- This part bolts a servo motor to its machine and carries the front bearing.
- Datum: the mounting face; distances run back into the motor.
- Machine: 80 mm pilot bore, 3.5 mm deep; four M6 bolts on a 100 mm circle at 45 degrees.
- Housing: starts at 8.5 mm, 86 mm wide, 79 H7 bore for centring and sealing. M3 threads at (±39.5, ±25.6) and (±25.6, ±39.5); a 2.5 mm pin stands out 2 mm at (20.5, -39.7).
- Bearing: 17 x 40 x 12 mm, from 9 to 21 mm, held both ways. It brings 866 N radially and, with its preload, up to 270 N axially.
- A 17 x 40 x 7 shaft seal may be added ahead of the bearing later.
- Outside the pilot's circle, nothing may stand beyond the mounting face.
- Pilot and bearing must run true to each other.
- Dust, drips; 10,000 a year.

At 10,000 a year a die casting in A380 pays: the pockets come free and only the fits, faces and holes are cut. The mounting face, 80 j6 pilot and bearing bore are all turned from the front, so they can run true to one another.

One 40 H7 bore serves seal and bearing. It ends at a 35 mm shoulder at 21 mm, and a groove from 7.15 to 9 mm takes a retaining ring. A 43 mm mouth leads the seal in. The hub keeps at least 3.7 mm of wall round the bearing. A stepped pocket, down to 11 mm behind the mounting face, separates hub and pilot, and four diagonal ribs bridge it.

Eight recesses seat the M3 heads 4.5 mm below the mounting face, so 3 mm heads stay 1.5 mm under it. At the back, a 6 mm spigot with an O-ring groove centres the housing. The pin's hole is 2.9 mm, so the pin only clocks and the spigot does the centring.

The part in CadQuery (millimetres):

```python
"""Front shield."""

from math import cos, radians, sin, sqrt, tan
import cadquery as cq

FRAME, FLANGE_T, EAR_R = 86, 8.5, 6.5
BOLT_CIRCLE, BOLT_HOLE = 100, 7
PILOT_D, PILOT_H = 80, 2.8
HALF = FRAME / 2
RIM_R, STEP_R, HUB_R = 36.3, 30.3, 24.7
STEP_Z, POCKET_Z = 0.5, 11
RIB_W, PAD_D, PAD_R, PAD_ANGLE = 8, 4, 35, 9
SEAL_MOUTH_D, SEAL_SEAT_Z = 43, -0.6  # lead-in to the seat for the optional shaft seal, DIN 3760 17 x 40 x 7, which runs from here to the bore ring
PORT_A, PORT_B = 39.5, 25.6  # the screws' distances from the two middle planes
NOTCH_R, NOTCH_Z, NOTCH_START = 4, 4.5, 16
FRONT_BORE, FRONT_OD, FRONT_W = 17, 40, 12  # bearing 6203
FRONT_BEARING_Z = 9
FRONT_SHOULDER_Z = FRONT_BEARING_Z + FRONT_W
FRONT_SHOULDER_D, FRONT_HUB_R, FRONT_HUB_END, RIB_CORE_R, EAR_CORE_R = 35, 23.7, FRONT_SHOULDER_Z + 3, 32.5, 41.2
BORE_GROOVE_D = 42.5
BORE_GROOVE_W = 1.85
STOCK, DRAFT, CORE_DRAFT, CAST_R, SMALL_CAST_R = 0.5, 1.5, 3, 0.8, 0.5  # machining stock, draft outside and inside, corner radii
REGISTER_D = 79
SPIGOT_D, SPIGOT_L = REGISTER_D - 0.02, 6  # the middle of 79 g6, in registers of H7: they hold the shaft square to the mounting face
GLAND_DEPTH = 1.12
GLAND_W = 2
GLAND_Z = 2
DOWEL_L = 6
DOWEL_DEPTH = 4
DOWEL_SLIP, DOWEL_SOCKET = 2.9, DOWEL_L - DOWEL_DEPTH + 0.5  # their holes in the shields: the pins clock, the spigots centre
FRONT_DOWEL = (20.5, -39.7)
FRONT_SCREWS = [(i * a, j * b) for a, b in ((PORT_A, PORT_B), (PORT_B, PORT_A)) for i, j in ((1, 1), (-1, 1), (-1, -1), (1, -1))]
SCREW_HOLE = 3.4


def lean(height, angle=DRAFT):
    return height * tan(radians(angle))


def outline(corners):
    """A sketch through corners (u, v), or (u, v, radius) where one is rounded."""
    points = [c[:2] for c in corners]
    sketch = cq.Sketch().polygon([*points, points[0]])
    for u, v, radius in (c for c in corners if len(c) > 2):
        sketch = sketch.vertices(cq.selectors.NearestToPointSelector((u, v, 0))).fillet(radius).reset()
    return sketch


def turned(corners):
    """A solid of revolution round the z axis, from corners (radius, z)."""
    return cq.Workplane("XZ").placeSketch(outline(corners)).revolve(360, (0, 0, 0), (0, 1, 0))


def ring(bore, outside, z0, z1):
    return turned([(bore / 2, z0), (outside / 2, z0), (outside / 2, z1), (bore / 2, z1)])


def cone(radius1, radius2, height, x, z):
    return cq.Workplane(obj=cq.Solid.makeCone(radius1, radius2, height, cq.Vector(x, 0, z)))


def around(part, start=0):
    """Four copies of a part, a quarter turn apart round the z axis."""
    copies = []
    for i in range(4):
        copies.extend(part.rotate((0, 0, 0), (0, 0, 1), start + 90 * i).vals())
    return cq.Workplane("XY").add(copies)


def blind_hole(d, depth):
    """What a drill takes out from z = 0 toward +z."""
    return turned([(0, 0), (d / 2, 0), (d / 2, depth), (0, depth + lean(d / 2, 20))])


def notch_corners(grow):
    """The recess round the front screw at (PORT_A, PORT_B)."""
    r, out = NOTCH_R + grow, HALF + 3
    start = NOTCH_START - grow * sqrt(2)
    return [(out, start - 3), (out, PORT_B + r + 1), (PORT_A - r, PORT_B + r + 0.5, r), (PORT_A - r, start + HALF - PORT_A + r, r - 1)]


def front_casting():
    face, back, tip = -STOCK, FLANGE_T + STOCK, -PILOT_H - STOCK
    spigot_end, seat_end = FLANGE_T + SPIGOT_L, FRONT_SHOULDER_Z - STOCK
    slope = lean(POCKET_Z - STEP_Z, CORE_DRAFT)

    # square flange with four ears
    shield = (
        cq.Workplane("XY", origin=(0, 0, back))
        .placeSketch(cq.Sketch().rect(FRAME, FRAME).vertices().fillet(EAR_R))
        .extrude(face - back, taper=DRAFT)
        .pushPoints([(0, 0)])
        .hole(PILOT_D - 3)
    )
    # pilot, stepped pocket, bearing hub and spigot
    shield = shield.union(turned([
        (SEAL_MOUTH_D / 2 - STOCK, tip), (HUB_R, tip), (HUB_R + 0.2, STEP_Z, CAST_R), (STEP_R, STEP_Z, CAST_R),
        (STEP_R + slope, POCKET_Z, CAST_R), (RIM_R - slope - 0.2, POCKET_Z, CAST_R), (RIM_R, tip),
        (PILOT_D / 2 + STOCK, tip), (PILOT_D / 2 + STOCK + 0.1, face, CAST_R), (PILOT_D / 2 + 1.5, face), (SPIGOT_D / 2 + STOCK + 0.15, back), (SPIGOT_D / 2 + STOCK, spigot_end),
        (FRONT_HUB_R + 0.3, spigot_end), (FRONT_HUB_R, FRONT_HUB_END, CAST_R), (FRONT_SHOULDER_D / 2 - 0.4, FRONT_HUB_END),
        (FRONT_SHOULDER_D / 2 - 0.6, seat_end), (FRONT_OD / 2 - 0.9, seat_end, CAST_R), (FRONT_OD / 2 - 0.3, SEAL_SEAT_Z)]))

    # four ribs, each with two ejector pads
    root = RIB_W / 2 + lean(POCKET_Z + 1 - tip, CORE_DRAFT)
    rib = (
        cq.Workplane("YZ", origin=(HUB_R - 1.5, 0, 0))
        .polyline([(-RIB_W / 2, tip), (RIB_W / 2, tip), (root, POCKET_Z + 1), (-root, POCKET_Z + 1)])
        .close()
        .extrude(RIM_R - HUB_R + 3)
    )

    def at_rib_foot(edge):
        """Whether an edge below the tip lies in the side of a rib."""
        return edge.Center().z > tip + 0.1 and all(
            abs(abs(abs(p.x) - abs(p.y)) / sqrt(2) - RIB_W / 2 - lean(p.z - tip, CORE_DRAFT)) < 0.001
            for p in edge.positions([0, 0.5, 1])
        )

    shield = shield.union(around(rib, 45)).edges().filter(at_rib_foot).fillet(SMALL_CAST_R)
    pad = cone(PAD_D / 2, PAD_D / 2 + 0.6, POCKET_Z + PILOT_H, PAD_R, STOCK - PILOT_H)
    for side in (-PAD_ANGLE, PAD_ANGLE):
        shield = shield.union(around(pad, 45 + side))

    # coring behind the step and the ribs
    shield = shield.cut(turned([(FRONT_HUB_R + 0.3, spigot_end), (FRONT_HUB_R + 0.8, STEP_Z + 5, CAST_R), (STEP_R - 2.6, STEP_Z + 5, CAST_R), (STEP_R - 2, spigot_end)]))
    depth = spigot_end - STEP_Z - 1.5
    inset = 2 * lean(depth, CORE_DRAFT)
    rib_core = (
        cq.Workplane("XY", origin=(RIB_CORE_R, 0, spigot_end))
        .slot2D(6, 4)
        .workplane(offset=-depth)
        .slot2D(6 - inset, 4 - inset)
        .loft(ruled=True)
        .faces("<Z").edges().fillet(CAST_R)
    )
    shield = shield.cut(around(rib_core, 45))

    # coring behind the ears, which the housing covers
    c, s = cos(radians(28)), sin(radians(28))
    ear_core = cq.Workplane("XY")
    for z, half in ((back, 1), (back - 3.5, 1 - lean(3.5, CORE_DRAFT))):
        inner, outer = EAR_CORE_R - half, EAR_CORE_R + half
        ear_core = (
            ear_core.copyWorkplane(cq.Workplane("XY", origin=(0, 0, z)))
            .moveTo(inner * c, -inner * s)
            .threePointArc((inner, 0), (inner * c, inner * s))
            .tangentArcPoint((outer * c, outer * s), relative=False)
            .threePointArc((outer, 0), (outer * c, -outer * s))
            .tangentArcPoint((inner * c, -inner * s), relative=False)
            .close()
        )
    ear_core = ear_core.loft(ruled=True).faces("<Z").edges().fillet(SMALL_CAST_R)
    shield = shield.cut(around(ear_core, 45))

    # eight screw recesses
    notch = (
        cq.Workplane("XY")
        .placeSketch(
            outline(notch_corners(0)).moved(cq.Location(cq.Vector(0, 0, NOTCH_Z))),
            outline(notch_corners(0.25)).moved(cq.Location(cq.Vector(0, 0, face))),
        )
        .loft()
        .faces(">Z").edges().fillet(SMALL_CAST_R)
    )
    for recess in (notch, notch.mirror("XZ")):
        shield = shield.cut(around(recess))

    # cored mounting holes, each with a chamfer
    shield = shield.cut(around(cone(BOLT_HOLE / 2 - 0.25, BOLT_HOLE / 2 - 0.75, back - face, BOLT_CIRCLE / 2, face), 45))
    return shield.cut(around(cone(BOLT_HOLE / 2 + STOCK + 0.4, BOLT_HOLE / 2 - 1, STOCK + 1.4, BOLT_CIRCLE / 2, face), 45))


def spigot_edge(d, joint, length=SPIGOT_L):
    """Corners (radius, z) of a spigot from its root to its tip, with the O-ring groove and the lead-in."""
    r, root = d / 2, d / 2 - GLAND_DEPTH
    steps = [(r, 0), (r, GLAND_Z), (root, GLAND_Z), (root, GLAND_Z + GLAND_W), (r, GLAND_Z + GLAND_W), (r, length - 0.5), (r - 0.5, length)]
    return [(radius, joint + z) for radius, z in steps]


def pilot_edge():
    return [(PILOT_D / 2 - 0.5, -PILOT_H), (PILOT_D / 2, 0.5 - PILOT_H), (PILOT_D / 2, 0)]


def front_bore():
    """Corners (radius, z): the lead-in, one bore of 40 H7 for the shaft seal and the bonded bearing, and the shoulder."""
    seat, shoulder = FRONT_OD / 2 + 0.01, FRONT_SHOULDER_D / 2
    return [(SEAL_MOUTH_D / 2, -PILOT_H), (seat, SEAL_SEAT_Z), (seat, FRONT_SHOULDER_Z), (shoulder, FRONT_SHOULDER_Z), (shoulder, FRONT_HUB_END)]


far, tip = FRAME, -PILOT_H
shield = front_casting()
# mounting face, pilot, bore and ring groove
shield = shield.cut(turned([(0, tip - 1), (far, tip - 1), (far, 0), *pilot_edge()[::-1], *front_bore(), (0, FRONT_HUB_END)]))
shield = shield.cut(ring(FRONT_BORE, BORE_GROOVE_D, FRONT_BEARING_Z - BORE_GROOVE_W, FRONT_BEARING_Z))
# joint face and spigot
shield = shield.cut(turned([(far, FLANGE_T), *spigot_edge(SPIGOT_D, FLANGE_T), (far, FLANGE_T + SPIGOT_L)]))
shield = (
    shield.copyWorkplane(cq.Workplane("XY", origin=(0, 0, FRONT_HUB_END)))
    .polarArray(BOLT_CIRCLE / 2, 45, 360, 4)
    .hole(BOLT_HOLE)
    .pushPoints(FRONT_SCREWS)
    .hole(SCREW_HOLE)
)
dowel_hole = blind_hole(DOWEL_SLIP, DOWEL_SOCKET).rotate((0, 0, 0), (1, 0, 0), 180)
shield = shield.cut(dowel_hole.translate((*FRONT_DOWEL, FLANGE_T)))

result = shield
```
